- Brings the light of one LED to the outside of a motor drive's rear cover, as an evenly lit field.
- Datum: the LED's axis and the face of its board; distances in mm toward the outside.
- The lens lies in a bed 1.2 deep. The bed's floor is 4.7 from the board at the LED's axis and slopes 11.5°, nearer to the board on the outer side.
- The bed reaches 5.4 inward and 12.7 outward from the axis. Five lenses share it side by side, at 8.3 pitch.
- A 4 mm hole on the axis leads from the bed to the LED, which needs the first 1.5 free.
- Daily wash-down; the joint must keep water out. No load.
- 15,000 a year.

Light has to pass a hole 4.7 mm deep and then spread over a field much larger than the LED. One moulding is meant to do both: a plate with a light pipe on its back, in clear polycarbonate, which takes daily washing with mild cleaners but not with strong alkalis.

A plain diffusing plate 1.2 mm thick would spread light by only a few millimetres, so a bright spot would stand over the pipe and the outer end, 12.5 mm from the axis, would stay nearly dark. An opaque print with a window 3 mm across over the pipe would make what is lit even, but leave a dot and not the field. The plate is therefore a light guide: a cone sunk in its face over the pipe and filled flush with white paint turns the light sideways, and matt dots on its back, denser toward the outer end, let it out. The cone is 1 mm deep and 5.4 mm across, 2 mm more than the pipe, as light spreads by about 1 mm a side on its way through the plate. The paint must be one that does not attack polycarbonate and that withstands the daily washing, to which it lies open.

The back is glued only along its rim, 0.8 mm wide, and for 1 mm round the hole, as glue on the dots would spoil them. The glue is a white paste that does not run. It also fills the gaps between the lenses, so that little light passes from one to the next. A milled sample must show that the field is even, over the cone too, before the mould is cut.

The plate is 1.15 mm thick. Its dots stand 0.05 mm proud of its back and rest on the bed, which leaves room for the glue and brings the face flush with the cover. It is 7.9 mm high, which leaves 0.4 mm to the next lens, and stops 0.1 to 0.2 mm short of the bed at both ends. Its slanted back is the bonding face and closes the hole behind it.

The pipe is 3.4 mm across at the plate and tapers by 2° a side so that it leaves the mould. In the 4 mm hole it has 0.3 mm of play all round. It ends 1.9 mm from the board, 0.4 mm clear of the LED's room. The gate goes on this tip, where its mark is hidden. Its stub can stand 0.2 mm proud, and a pipe that ended at 1.6 mm, just clear of the LED, would leave it only 0.1 mm.

The part in build123d (millimetres):

```python
"""Indicator lens.

The origin is on the LED's axis, at the face of its board. The outside lies toward -z, the inner end of the bed toward +x.
"""

from build123d import *

COVER_T = 7
DRAFT_IN = 2
BOX_W = 79.5
FACET_START = -21.6
FACET_DEPTH = 3.7
FIELD_PITCH = 8.3
FIELD_GAP = 0.4
FACET_SLOPE = FACET_DEPTH / (BOX_W / 2 + FACET_START)
BED_T = 1.2
DOT_D, DOT_H, DOT_PITCH = 0.5, 0.05, 0.7  # matt, on a polished back
DOT_COLUMNS = (3.8, -4.7, -6, -7.2, -8.3, -9.3, -10.2, -11, -11.7)  # closer toward the outer end, which gets the least light
LENS_T = BED_T - DOT_H  # the dots rest on the bed
CONE_D, CONE_DEPTH = 5.4, 1  # filled with white paint
PIPE_AT = -27
PIPE_D = 3.4
PIPE_END = -1.9  # leaves room for the gate's stub


def outline(corners, plane=Plane.XY):
    """A sketch through corners (x, y) or (x, y, radius)."""
    with BuildSketch(plane) as sketch:
        with BuildLine():
            Polyline(*[c[:2] for c in corners], close=True)
        make_face()
        for radius in sorted({c[2] for c in corners if len(c) > 2}):
            spots = [Vector(c[:2]) for c in corners if c[2:] == (radius,)]
            fillet([v for v in sketch.vertices() if any((Vector(v) - s).length < 1e-6 for s in spots)], radius)
    return sketch.sketch


def level(z):
    return Plane.XY.offset(z)


def facet(y):
    """The z of the plate's outer face; y counts from the middle of the cover, where the LED's axis is at PIPE_AT."""
    return -COVER_T + (FACET_START - y) * FACET_SLOPE


def slanted(depth):
    """A plane along the slope, so far behind the plate's outer face; its origin is on the LED's axis and its z points to the board."""
    return Plane((0, 0, facet(PIPE_AT) + depth), x_dir=(1, 0, -FACET_SLOPE), z_dir=(FACET_SLOPE, 0, 1))


inner, outer, half = FACET_START - 0.2, 0.2 - BOX_W / 2, (FIELD_PITCH - FIELD_GAP) / 2
with BuildPart() as lens:
    extrude(outline([(y - PIPE_AT, facet(y) + t) for y, t in ((inner, 0), (outer, 0), (outer, LENS_T), (inner, LENS_T))], Plane.XZ), half, both=True)
    with BuildSketch(level(facet(PIPE_AT) + LENS_T / 2)):
        Circle(PIPE_D / 2)
    extrude(amount=PIPE_END - facet(PIPE_AT) - LENS_T / 2, taper=DRAFT_IN)
    # the cone that turns the light sideways
    with Locations(slanted(0).location):
        Cone(CONE_D / 2, 0, CONE_DEPTH, align=(Align.CENTER, Align.CENTER, Align.MIN), mode=Mode.SUBTRACT)
    # the dots that let it out, rooted in the plate; they keep clear of the glue
    with Locations(*[slanted(BED_T).location * Pos(x, k * DOT_PITCH, 0) for x in DOT_COLUMNS for k in range(-4, 5)]):
        Cone(DOT_D / 2 + DOT_H, DOT_D / 2 - DOT_H, 2 * DOT_H, align=(Align.CENTER, Align.CENTER, Align.MAX))

result = lens.part
```
